The rotating top of a drone's lift motor joins a magnet ring, a shaft and a propeller yoke, and should also move cooling air through the windings. Below its flat top face, the ring (160 mm outside, 153 mm bore) begins at 8 mm and has twelve radial M3 screws at 13 mm, the winding ends, 139 mm across, reach up to 12.5 mm, the fixed stator core, 146 mm across, and the ring's magnets reach up to 16.5 mm, a fixed hub 55 mm across and open in the middle reaches up to 17 mm, and the upper bearing's inner ring lies at 22 mm; the shaft is 25.01 mm with a 34 mm head on the top face, and the yoke takes four M6 screws at 14 mm by 24 mm either side of centre. It turns at up to 2,450 rpm with 55 N·m and 716 N of lift, in rain, dust and spray; 12,000 a year.

Vanes, posts and bosses on one disc suit die casting in aluminium. The bore, nose and spigot are then turned so that the magnets run true.

Torque goes from ring to yoke through the cap and never through the shaft. At 55 N·m each M3 screw carries 55 / (12 × 0.0765) = 60 N and each M6 about 0.5 kN. Lift presses the cap up against the shaft's head, so the press fit does not carry it. The bore is 24.96 mm, 0.05 mm under the shaft, and its 31 mm nose reaches down to the bearing's inner ring.

The top is a 3 mm plate, 4 mm thick at its rim. Twelve posts hold the ring 4 mm below it, and air leaves through the gaps between them. Twelve radial vanes, 2.8 mm thick, drive that air and stop 2 mm above the windings. The posts' lower ends are turned to 152.96 mm to centre the ring.

CAD program (FreeCAD, mm):

```python
"""Bell cap. z runs up the motor's axis; the flat top face lies at z = 125."""

import math
import FreeCAD as App
import Part
from FreeCAD import Vector

BEARING_ID = 25
BEARING_W = 12
HIGH_BEARING = 91
HUB_TOP = 108
STATOR_Z = 74.5
STATOR_H = 34
CAN_D = 160
CAN_ID = 153
CAN_TOP = 117
CAP_Z, CAP_TOP, CAP_POSTS, RIM_SCREW_Z = 121, 125, 12, 112
YOKE_SCREWS = [(x, y) for x in (-14, 14) for y in (-24, 24)]
Z = Vector(0, 0, 1)
PITCH = {3: 0.5, 4: 0.7, 5: 0.8, 6: 1, 8: 1.25, 10: 1.5}
CORED, STOCK = 4.5, 0.4  # cast hole for an M6 thread; left on cast faces for machining


def sin(a):
    return math.sin(math.radians(a))


def cos(a):
    return math.cos(math.radians(a))


def tan(a):
    return math.tan(math.radians(a))


def polar(r, angle, z=0):
    return Vector(r * cos(angle), r * sin(angle), z)


def outline(x0, x1, width, z, r=0):
    """A rectangle along x at height z, with corners of radius r."""
    y = width / 2
    if not r:
        return Part.makePolygon([Vector(x0, -y, z), Vector(x1, -y, z), Vector(x1, y, z), Vector(x0, y, z), Vector(x0, -y, z)])
    centres = [(x0 + r, r - y, 180), (x1 - r, r - y, 270), (x1 - r, y - r, 0), (x0 + r, y - r, 90)]
    arcs = [[Vector(cx, cy, z) + polar(r, a + turn) for turn in (0, 45, 90)] for cx, cy, a in centres]
    edges = []
    for arc, after in zip(arcs, arcs[1:] + arcs[:1]):
        edges.append(Part.Arc(*arc).toShape())
        edges.append(Part.LineSegment(arc[2], after[0]).toShape())
    return Part.Wire(edges)


def ribs(x0, x1, width, z0, z1, draft, r=0):
    """A rib at each rim angle, raised from z0 to z1; it narrows on the way by the draft."""
    by = abs(z1 - z0) * tan(draft)
    rib = Part.makeLoft([outline(x0, x1, width, z0, r),
                         outline(x0 + by, x1 - by, width - 2 * by, z1, r and r - by)], True, True)
    return [rib.rotated(Vector(0, 0, 0), Z, a) for a in RIM_ANGLES]


def spun(profile):
    """The solid that corners (r, z) sweep about the z axis."""
    points = [Vector(r, 0, z) for r, z in profile]
    return Part.Face(Part.makePolygon(points + points[:1])).revolve(Vector(0, 0, 0), Z, 360)


def pegs(spots, d, z0, z1, draft):
    """Round bosses or cored holes, d across at z0, narrowing toward z1 by the draft."""
    end = d / 2 - abs(z1 - z0) * tan(draft)
    return [Part.makeCone(d / 2, end, abs(z1 - z0), Vector(x, y, z0), Vector(0, 0, z1 - z0)) for x, y in spots]


def peg(d, z0, z1):
    return Part.makeCylinder(d / 2, z1 - z0, Vector(0, 0, z0))


def tapped(at, along, d, thread):
    """A hole with the drill's point; threads are plain, at the major diameter."""
    pitch = PITCH[d]
    depth = thread + 2 * pitch
    core = (d - pitch) / 2
    tool = spun([(0, 0), (d / 2, 0), (d / 2, thread), (core, thread), (core, depth), (0, depth + core / tan(59))])
    return tool.transformed(App.Placement(at, App.Rotation(Z, along)).toMatrix())


CLIP_Z = HIGH_BEARING + BEARING_W
STATOR_TOP = STATOR_Z + STATOR_H
RIM_ANGLES = [360 / CAP_POSTS * k for k in range(CAP_POSTS)]
CAP_HOLES = ([tapped(Vector(x, y, CAP_TOP), -Z, 6, 17) for x, y in YOKE_SCREWS]
             + [tapped(polar(CAN_ID / 2, a, RIM_SCREW_Z), -polar(1, a), 3, 7) for a in RIM_ANGLES])
CAP_NOSE_D, CAP_SPIGOT, CAP_BORE = 31, CAN_ID - 0.04, BEARING_ID - 0.04


def bell_cap_casting():
    """Its vanes pump air out through the gaps between the posts."""
    cap = spun([(12.1, CAP_TOP + STOCK), (CAN_D / 2 - 0.1, CAP_TOP + STOCK), (CAN_D / 2 - 0.3, CAP_Z), (75, CAP_Z), (74, CAP_Z + 1), (18, CAP_Z + 1), (17.4, HUB_TOP + 1), (CAP_NOSE_D / 2 + 0.2, HUB_TOP + 1),
                (CAP_NOSE_D / 2, CLIP_Z - STOCK), (11.6, CLIP_Z - STOCK)])
    posts = ribs(70.8, CAN_ID / 2 + 0.7, 10, CAP_Z + 2, STATOR_TOP + 0.6, 1.2, 1)
    vanes = ribs(16, 72, 2.8, CAP_Z + 2, RIM_SCREW_Z + 2.5, 2)
    bosses = pegs(YOKE_SCREWS, 12, CAP_Z + 2, HUB_TOP + 2, 2)
    cap = cap.fuse(posts + vanes + bosses).removeSplitter()
    return cap.cut(pegs(YOKE_SCREWS, CORED, CAP_TOP + STOCK, HUB_TOP + 4, 1.5))


cap = bell_cap_casting()
# the ring's seam lies in a gap between the posts
ring = peg(CAN_D + 2, STATOR_TOP, CAN_TOP).cut(peg(CAP_SPIGOT, STATOR_TOP, CAN_TOP))
cap = cap.cut(ring.rotated(Vector(0, 0, 0), Z, 180 / CAP_POSTS))
cap = cap.cut(peg(CAP_NOSE_D + 2, CLIP_Z - 1, CLIP_Z))
cap = cap.cut(peg(CAN_D + 2, CAP_TOP, CAP_TOP + 1))
cap = cap.cut(peg(CAP_BORE, CLIP_Z, CAP_TOP))
cap = cap.cut(CAP_HOLES)

result = cap.removeSplitter()
Part.show(result)
```
